Job: keep the outer ring of a motor's front bearing in its seat. Heights are from the ring's front face.
- Ring: 35 mm outside diameter. It is pushed outwards with up to 178 N (110 N spring, 68 N thrust).
- Bracket round it: a 46 mm recess with its floor at -0.15 mm and its rim at +3 mm; three M2 threads, down to -5 mm, on a 41 mm circle.
- Nothing may stand above the rim, as the machine's bore that takes it may be no deeper.
- Turning inside: a 15 mm shaft, and a snap ring that reaches 10.5 mm radius and 1.2 mm height.
- Damp air reaches it.
- Quantity: 30,000 a year.

The ring stands 0.15 mm proud, so a flat rim that is screwed down outside it bears on the ring first and clamps it. The load is 178 / 3 = 59 N a screw, and 1 mm of DC01 steel is enough. It is blanked, dished in one stroke, pierced and nickel-plated against damp.

The rim is 45.6 mm across, which leaves 0.2 mm all round in the recess. It stays flat in to 32.4 mm diameter, so it laps the ring's edge by 1.3 mm. From there it rises by 1.6 mm and passes 0.4 mm over the snap ring. Its top is then at 2.6 mm, 0.4 mm below the bracket's rim. The 17 mm bore leaves 1 mm round the shaft and covers the bearing's seal. The dish also stiffens the middle.

The part in build123d (millimetres):

```python
"""Bearing plate."""

import math
from build123d import *

PLATE_D, PLATE_T, PLATE_BORE = 45.6, 1, 17
DISH_FOOT_D, DISH_TOP_D, DISH_H = 32.4, 28.4, 1.6
PLATE_CIRCLE = 41
PLATE_HOLE = 2.4
PLATE_SCREWS = list(PolarLocations(PLATE_CIRCLE / 2, 3, 90))


def half_section(*points):
    """A profile of (radius, z) points, to revolve about z."""
    with BuildSketch(Plane.XZ) as profile:
        with BuildLine():
            Polyline(*points, close=True)
        make_face()
    return profile.sketch


def dish_profile(z):
    """(radius, z) of the bearing plate's face at z, from the rim to the middle."""
    shift = z * math.tan(math.atan2(DISH_H, (DISH_FOOT_D - DISH_TOP_D) / 2) / 2)
    return [(PLATE_D / 2, z), (DISH_FOOT_D / 2 + shift, z), (DISH_TOP_D / 2 + shift, z + DISH_H), (PLATE_BORE / 2, z + DISH_H)]


with BuildPart() as plate:
    revolve(half_section(*dish_profile(0), *dish_profile(PLATE_T)[::-1]))
    with Locations(*PLATE_SCREWS):
        Hole(PLATE_HOLE / 2)

result = plate.part
```
